When a drone's arm is locked open, an M5 eye bolt pushes on the arm through a swivelling nut. That nut is your part.

It sits upright in an 8 mm bore through a lug 15 mm high; take the lug's mid-height as datum. The bore's upper mouth has a 90° countersink, 9.55 mm across at the surface. The bolt comes in level at mid-height, through a slot 5.5 mm high, and swings with the nut as the arm folds. Nothing may stand above or below the lug.

The bolt pushes with about 540 N when locked and about 820 N as the lever passes dead centre; allow for 1,100 N. The fitter must be able to aim the thread from above before the bolt is in. It works in rain and spray. Quantity: 320 a year.

The nut is a round pin with a cross thread, so it is turned from 303 stainless bar, then cross-drilled and tapped. The steel stands the wet and the repeated setting of the bolt.

The body is 7.95 mm across, which gives 0.05 mm of play to swivel. It is 15 mm long, flush with the lug at both ends. A sunk head, 9.5 mm across, stops it from dropping through before the bolt holds it.

The M5 thread goes right through at mid-height. Of the 9.5 mm of lug beside the slot, the countersink takes 0.8 mm and the chamfer at the nut's lower end 0.4 mm, which leaves 8.3 mm to bear. At 1,100 N the body presses on these two lengths with 1,100 / (8.3 × 8) = 17 MPa.

A slot 1.2 mm wide and deep crosses the head in line with the thread. A screwdriver turns the nut, and the slot shows where the thread points.

The part in build123d (millimetres):

```python
"""Barrel nut."""

from build123d import *

HIGH = (Align.CENTER, Align.CENTER, Align.MAX)
RUN = 0.05
LUG_H = 15
NUT_D = 8
NUT_HEAD_D, NUT_SLOT = 9.5, 1.2  # sunk head, slotted in line with the thread
LINK_D = 5


def half_section(*points):
    """Half of a round piece's section, as (radius, height)."""
    with BuildSketch(Plane.XZ) as outline:
        Polygon(*points, align=None)
    return outline.sketch


r, head, end = (NUT_D - RUN) / 2, NUT_HEAD_D / 2, LUG_H / 2
with BuildPart() as nut:
    revolve(half_section((0, -end), (r - 0.4, -end), (r, 0.4 - end), (r, end + r - head), (head, end), (0, end)))
    with Locations((0, 0, end)):
        Box(2 * NUT_D, NUT_SLOT, NUT_SLOT, align=HIGH, mode=Mode.SUBTRACT)
    Cylinder(LINK_D / 2, NUT_D, rotation=(0, 90, 0), mode=Mode.SUBTRACT)

result = nut.part
```
